Please design the hub that carries a motor's magnetic encoder ring on its hollow shaft, 500 a year. Heights start at the face on which a wave spring presses with 110 N; the spring covers diameters 45.4 to 49.4 mm.

The shaft is 44.97 to 44.99 mm. A round key, 3 mm across and 5 mm long, lies half in the shaft, centred on the 45 mm circle, from height 0.5 to 5.5. A retaining ring of 48.2 mm outside diameter stops the hub at height 5.6.

The encoder ring has a 50 mm bore, is 64.5 mm outside and 1.6 mm thick, and is glued on with its back at height 4. A fixed reader faces it across only 0.4 mm, so it must run true. The housing round it has a 66 mm bore.

Run-out decides this part: the reader has only 0.4 mm. I turn the bore, the ring's pilot and the ring's seat in one chucking, from 6061-T6 bar.

The bore is 45 mm, a close slide on the shaft, to be bonded. The pilot is 49.94 mm, which leaves 0.03 mm a side for glue under the encoder ring. The flange is 4 mm thick and as wide as the ring, 64.5 mm, so it backs the ring fully and clears the housing by 0.75 mm. The total length of 5.6 mm brings the rear end level with the ring's face and against the retaining ring, which takes the spring's 110 N.

A half-round keyway of 3.2 mm runs right through, so the key can go in from behind after the hub. It leaves 0.9 mm of wall under the pilot. That is thin, but the key only has to hold the angle of a ring that carries no torque.

CAD program (build123d, mm):

```python
"""Encoder hub."""

from build123d import *

EDGE = 0.3
GLUE_LINE = 0.03
BEARING_BORE = 45
RING_BORE = 50
RING_D = 64.5
RING_THICK = 1.6
HUB_FLANGE = 4
HUB_LENGTH = HUB_FLANGE + RING_THICK
HUB_KEYWAY = 3.2
HUB_OUTSIDE = [(RING_BORE - 2 * GLUE_LINE, HUB_LENGTH, EDGE), (RING_BORE - 2 * GLUE_LINE, HUB_FLANGE), (RING_D, HUB_FLANGE, EDGE), (RING_D, 0, EDGE)]
HUB_INSIDE = [(BEARING_BORE, 0, EDGE), (BEARING_BORE, HUB_LENGTH, EDGE)]


def chamfered(corners):
    """A closed turned outline as (radius, z) points, with its chamfers cut."""
    points, plain = [], [Vector(c[0] / 2, c[1]) for c in corners]
    for k, corner in enumerate(corners):
        here, beside = plain[k], (plain[k - 1], plain[(k + 1) % len(plain)])
        points += [here + (other - here).normalized() * corner[2] for other in beside] if len(corner) > 2 else [here]
    return [(p.X, p.Y) for p in points]


def half_section(corners):
    with BuildSketch(Plane.XZ) as section:
        with BuildLine():
            Polyline(chamfered(corners), close=True)
        make_face()
    return section.sketch


# It sits on the diameter that the bearings sit on, and the spring holds it against the retaining ring
with BuildPart() as hub:
    revolve(half_section(HUB_OUTSIDE + HUB_INSIDE), Axis.Z)
    with BuildSketch():
        with Locations((BEARING_BORE / 2, 0)):
            Circle(HUB_KEYWAY / 2)
    extrude(amount=HUB_LENGTH, mode=Mode.SUBTRACT)

result = hub.part
```
